If a limit switch fails, a motor-driven lift must still halt before its carriage traps a finger against the base. This part is the lower stop, on one of the lift's guide rods.

- Rod: 20 mm, standing upright in an aluminium base with a flat top.
- Carriage: a bronze bush slides down the rod. Its flat lower end is 37 mm across; the 20.06 mm bore has a 0.5 mm chamfer.
- The bush must halt 25 mm above the base.
- Load: the drive can push down with 2500 N, and air pressure and weight add 560 N. Speed is 2 mm/s.
- The part is put on before the lift's top plate and must not scratch the rod.
- Dry room air, 20 a year.

The stop has to fill 25 mm between base and bush, and the rod is already there to hold it. So it is a loose sleeve round the rod, with no screws: the force only presses it onto the base.

Its length is the stop height, 25 mm. The bore is 20.1 mm, so it slips over the 20 mm rod by hand. The outside is 24 mm. The bush's chamfer opens to about 21 mm, so the sleeve meets a flat ring of bronze 1.5 mm wide; a sleeve of 21 mm would run into the chamfer instead.

With 3060 N on it the sleeve's section of 135 mm² sees 23 MPa, and the aluminium under it the same. On the bronze it is about 3060/104 = 29 MPa. All three metals bear that.

It is turned from 304 tube and parted off, then tumbled so that no burr scratches the rod. 304 needs no coating.

The part in build123d (millimetres):

```python
"""Stop sleeve."""

from functools import cache
from build123d import *

ROOF_TOP = 1290
ROD_D = 20
LIFT_DOWN = 71
TOWER_BASE_H = 50
TOWER_BASE_TOP = ROOF_TOP + TOWER_BASE_H
CARRIAGE_Z = 1513
CARRIAGE_T = 30
LONG_BUSH = 107
CUT = Mode.SUBTRACT


def boss(d, z, at=((0, 0),), on=Plane.XY, mode=Mode.ADD):
    with BuildSketch(on.offset(z[0])) as outline, Locations(*at):
        Circle(d / 2)
    extrude(outline.sketch, z[1] - z[0], dir=on.z_dir, mode=mode)


def drill(d, z, at=((0, 0),), on=Plane.XY):
    boss(d, z, at, on, CUT)


@cache
def make_ring(bore, outside, high):
    """A plain ring that stands on z = 0 or, with no bore, a disc."""
    with BuildPart() as ring:
        boss(outside, (0, high))
        if bore:
            drill(bore, (0, high))
    return ring.part


result = make_ring(ROD_D + 0.1, 24, CARRIAGE_Z + CARRIAGE_T - LONG_BUSH - LIFT_DOWN - TOWER_BASE_TOP)
```
